Cast into the end of an epoxy post insulator 130 mm high, this insert gives the insulator its M12 fixing; 6,300 are needed a year. The screw enters from the insulator's end face and reaches 17.5 to 19.5 mm deep, pulling with up to about 3 kN when a fault current or a switching blow bends the insulator, and it must not turn the insert when it is tightened. The resin round it is at least 58 mm across, a second insert faces it from the other end with up to 12 kV between the two, and at least 40 mm of resin must stay between them.

The resin has to hold the insert against pull and twist, and must not crack round it as it cools. Aluminium 6061-T6 shrinks more nearly like filled epoxy than steel does, and it turns quickly, which counts at 6,300 a year.

The body is 34 mm across and 42 mm long. With the same length at the other end, 46 mm of resin remains, and at least 12 mm stands around it. A smooth body can slip in the resin when the screw is tightened, so a straight knurl of 1 mm pitch, 34 mm across its ridges, runs from 2 to 24 mm deep. Its 107 ridges are 0.4 mm high and bear on 940 mm² of resin: even 80 N·m, about the full torque of an M12 screw of class 8.8, presses on it with only about 5 MPa. Their crests are 0.2 mm wide, because sharp ones would notch the resin. A groove down to 28 mm, from 26 to 32 mm deep, locks it lengthways: its shoulder has 292 mm², so 3 kN presses on the resin with about 10 MPa. Sharp edges on the groove can start cracks as the resin cools, so they are rounded to 1 mm; the shoulder still spans 28 to 34 mm.

The M12 thread is 23 mm deep, more than the longest screw needs, and ends before the groove thins the wall. The hole is blind, so no resin gets in. The inner end has a 6 mm radius, because a sharp edge there would concentrate the electric field.

The part in build123d (millimetres):

```python
"""Foot insert."""

import math
from build123d import *

STANDING = (Align.CENTER, Align.CENTER, Align.MIN)
COARSE_PITCH = {4: 0.7, 5: 0.8, 6: 1, 8: 1.25, 10: 1.5, 12: 1.75}
INSERT_D, INSERT_L, INSERT_NECK, INSERT_GROOVE, INSERT_R = 34, 42, 28, (26, 32), 6
INSERT_EDGE_R = 1  # on the groove, so that it doesn't notch the resin
KNURL, KNURL_RIDGES, KNURL_DEPTH = (2, 24), 107, 0.4  # straight, 1 mm pitch, with blunt crests
INSERT_THREAD = {8: 20, 12: 23}  # deep
TWIN_PITCH = 18


def rounded(points, radii):
    """A polygon with a radius at each corner; 0 leaves it sharp."""
    if sum(a[0] * b[1] - a[1] * b[0] for a, b in zip(points, [*points[1:], points[0]])) < 0:
        points, radii = points[::-1], radii[::-1]
    with BuildSketch() as outline:
        Polygon(*points, align=None)
        for point, radius in zip(points, radii):
            if radius:
                fillet(outline.vertices().sort_by_distance((*point, 0))[0], radius)
    return outline.sketch


def tapped_hole(thread, deep):
    """A blind thread along z; the tap drill goes two pitches further and ends in its point."""
    pitch = COARSE_PITCH[thread]
    core = (thread - pitch) / 2
    with BuildPart() as hole:
        Cylinder(thread / 2, deep, align=STANDING)
        Cylinder(core, deep + 2 * pitch, align=STANDING)
        with Locations((0, 0, deep + 2 * pitch)):
            Cone(core, 0, core / math.tan(math.radians(118 / 2)), align=STANDING)
    return hole.part


def insert_blank():
    """Knurled and grooved, so that the resin holds it both ways."""
    r, neck, (low, high) = INSERT_D / 2, INSERT_NECK / 2, INSERT_GROOVE
    with BuildPart() as blank:
        points = [(0, 0), (r, 0), (r, low), (neck, low), (neck, high), (r, high), (r, INSERT_L), (0, INSERT_L)]
        revolve(Plane.XZ * rounded(points, [0, 0, *[INSERT_EDGE_R] * 4, INSERT_R, 0]), Axis.Z)
        with BuildSketch(Plane.XY.offset(KNURL[0])):
            with PolarLocations(r, KNURL_RIDGES):
                RegularPolygon(KNURL_DEPTH, 4)  # its inner corner cuts a vee of 90 degrees
        extrude(amount=KNURL[1] - KNURL[0], mode=Mode.SUBTRACT)
    return blank.part


thread = 12
count = 1

with BuildPart() as body:
    add(insert_blank())
    with GridLocations(0, TWIN_PITCH, 1, count):
        add(tapped_hole(thread, INSERT_THREAD[thread]), mode=Mode.SUBTRACT)

result = body.part
```
